Between a servo's motor and its output turns a small double gear. This part is its shaft and smaller gear. With heights from the underside of the larger wheel, that wheel occupies 0 to 1.0 and has to be carried and driven without slip. The small gear drives a 36-tooth aluminium wheel at heights 2.25 to 3.25: module 0.3, 25° pressure angle, −0.3 profile shift, 6.75 mm away. Two oil-filled bronze bushes, bore 1.2 mm and length 1.4 mm, face each other at −0.075 and 3.575, and their seats are closed behind them. At stall it passes 21 mN·m; unloaded it turns at 7,200 rpm. Bores under 3 mm can't be honed in our shop. Yearly need: 30,000.

With no honed bore available, the gear can't run on a pin, so it is solid and turns on its own journals. These are 1.188 mm across, for 0.012 mm of play, and 1.4 mm long. The bushes' faces leave the gear 0.15 mm of end float.

The centre distance gives nine teeth, 3.42 mm over the tips, with a +0.3 shift against undercut. They run the full 3.5 mm between the journals. Over the first 1.0 mm they are turned down to 2.9 mm, and these stubs drive the wheel by their form. The wheel stops on the 0.26 mm shoulder above them.

The tooth force is 21 / (1.35 × cos 25°) = 17 N. The upper bush takes about 12 N of it. Between the bush's 0.1 mm chamfer and the journal's 0.3 mm lead-in only 0.93 mm bears, so the pressure is 12 / (1.188 × 0.93) = 11 MPa, which sintered bronze stands at stall. I choose 16MnCr5, turned and hobbed, then case-hardened so that the journals can be ground hard. A 0.1 mm radius relieves each journal's root.

The model, in CadQuery:

```python
"""First pinion. z counts from the underside of the servo's case, so the larger wheel's underside, the brief's height 0, is at z = 19.2."""

import math
import cadquery as cq

SLIP = 0.05  # by which the tooth outline's diameter exceeds the turned tips, so that the turning sets them
STAGES = [(0.3, 9, 30, 5.85), (0.3, 9, 36, 6.75), (0.3, 9, 36, 6.75), (0.4, 10, 38, 9.7)]
PRESSURE_ANGLE, PINION_SHIFT, PINION_ADDENDUM = 25, 0.3, 0.9  # 25 degrees thickens the aluminium wheels' roots
BACKLASH = (0.025, 0.025, 0.02, 0.035)
PINION_Z = {1: (19.2, 22.7), 2: (18.05, 22.45), 3: (12.85, 21.1)}
JOURNALS = {1: (1.4, 1.4), 2: (1.7, 1.7), 3: (2.1, 3.4)}
WHEEL = {1: (19.2, 1.0, 2.9), 2: (21.45, 1.0, 2.9), 3: (18.3, 2.8, 4.3)}
SMALL_BUSH, PIN_BUSH = (1.2, 2.5, 1.4), (2.0, 2.8, 1.8)  # bore, outside, length
BUSHES = {1: SMALL_BUSH, 2: SMALL_BUSH, 3: PIN_BUSH}
PLAY = 0.012
TIP, JOURNAL_R = (0.15, 0.3), 0.1  # a journal's lead-in, across and along; the radius at its root


def polar(origin, radius, angle):
    return origin[0] + radius * math.cos(math.radians(angle)), origin[1] + radius * math.sin(math.radians(angle))


JOURNAL_ENDS = {k: (start - JOURNALS[k][0], end + JOURNALS[k][1]) for k, (start, end) in PINION_Z.items()}


def tip_d(form):
    return form["module"] * (form["teeth"] + 2 * form["addendum"] + 2 * form["shift"])


def root_d(form):
    return form["module"] * (form["teeth"] - 2.5 + 2 * form["shift"])


def involute(angle):
    return math.tan(angle) - angle


def tooth_flank(form, tip=None, root=None):
    """One involute flank from root to tip, as (radius, degrees off the tooth's middle)."""
    pressure, pitch = math.radians(PRESSURE_ANGLE), form["module"] * form["teeth"] / 2
    base, tip, root = pitch * math.cos(pressure), (tip or tip_d(form)) / 2, (root or root_d(form)) / 2
    half = (form["module"] * (math.pi / 2 + 2 * form["shift"] * math.tan(pressure)) - form["backlash"]) / (2 * pitch) + involute(pressure)
    start = max(base, root)
    flank = [(r, math.degrees(half - involute(math.acos(base / r)))) for r in (start + (tip - start) * part for part in (0, 0.12, 0.35, 0.65, 1))]
    return [(root, flank[0][1])] * (root < start) + flank


def toothed(workplane, form, **sizes):
    """A gear's outline, with a tooth on +x, drawn on the workplane."""
    flank, teeth, at = tooth_flank(form, **sizes), form["teeth"], lambda r, a: polar((0, 0), r, a)
    (root, foot), (tip, _) = flank[0], flank[-1]
    outline = workplane.moveTo(*at(root, -foot))
    for middle in (360 * k / teeth for k in range(teeth)):
        rise = [at(r, middle - a) for r, a in flank]
        fall = [at(r, middle + a) for r, a in reversed(flank)]
        if len(flank) == 6:
            outline = outline.lineTo(*rise[1])
        outline = (
            outline.threePointArc(rise[-4], rise[-3])
            .threePointArc(rise[-2], rise[-1])
            .threePointArc(at(tip, middle), fall[0])
            .threePointArc(fall[1], fall[2])
            .threePointArc(fall[3], fall[4])
        )
        if len(flank) == 6:
            outline = outline.lineTo(*fall[5])
        outline = outline.threePointArc(at(root, middle + 180 / teeth), at(root, middle + 360 / teeth - foot))
    return outline.close()


def pinion_form(stage):
    module, teeth, _, _ = STAGES[stage]
    return {"module": module, "teeth": teeth, "shift": PINION_SHIFT, "addendum": PINION_ADDENDUM, "backlash": BACKLASH[stage]}


def turned(*profile):
    """A solid of revolution about z, from (radius, z) corners."""
    return cq.Workplane("XZ").polyline(profile).close().revolve(360, (0, 0, 0), (0, 1, 0))


def pinion_profile(k):
    """A pinion's turned outline as (radius, z), from the journal at the wheel's end, over stubs and teeth, to the other."""
    (wheel_z, width, stub), journal, tip = WHEEL[k], (BUSHES[k][0] - PLAY) / 2, tip_d(pinion_form(k)) / 2
    way = 1 if wheel_z == PINION_Z[k][0] else -1
    (first, last), (front, back) = JOURNAL_ENDS[k][::way], PINION_Z[k][::way]
    return [(journal - TIP[0], first), (journal, first + way * TIP[1]), (journal, front), (stub / 2 - 0.15, front), (stub / 2, front + way * 0.15), (stub / 2, front + way * width),
            (tip, front + way * width), (tip, back), (journal, back), (journal, last - way * TIP[1]), (journal - TIP[0], last)]


k = 1

profile, (start, end) = pinion_profile(k), PINION_Z[k]
pinion = (
    turned((0, profile[0][1]), *profile, (0, profile[-1][1]))
    .edges("%CIRCLE")
    .filter(lambda e: e.radius() < BUSHES[k][0] / 2 and start - 0.01 < e.Center().z < end + 0.01)
    .fillet(JOURNAL_R)
)
blank = cq.Workplane("XY", origin=(0, 0, start)).circle(tip_d(pinion_form(k)))
gaps = toothed(blank, pinion_form(k), tip=tip_d(pinion_form(k)) + SLIP).extrude(end - start)

result = pinion.cut(gaps)
```
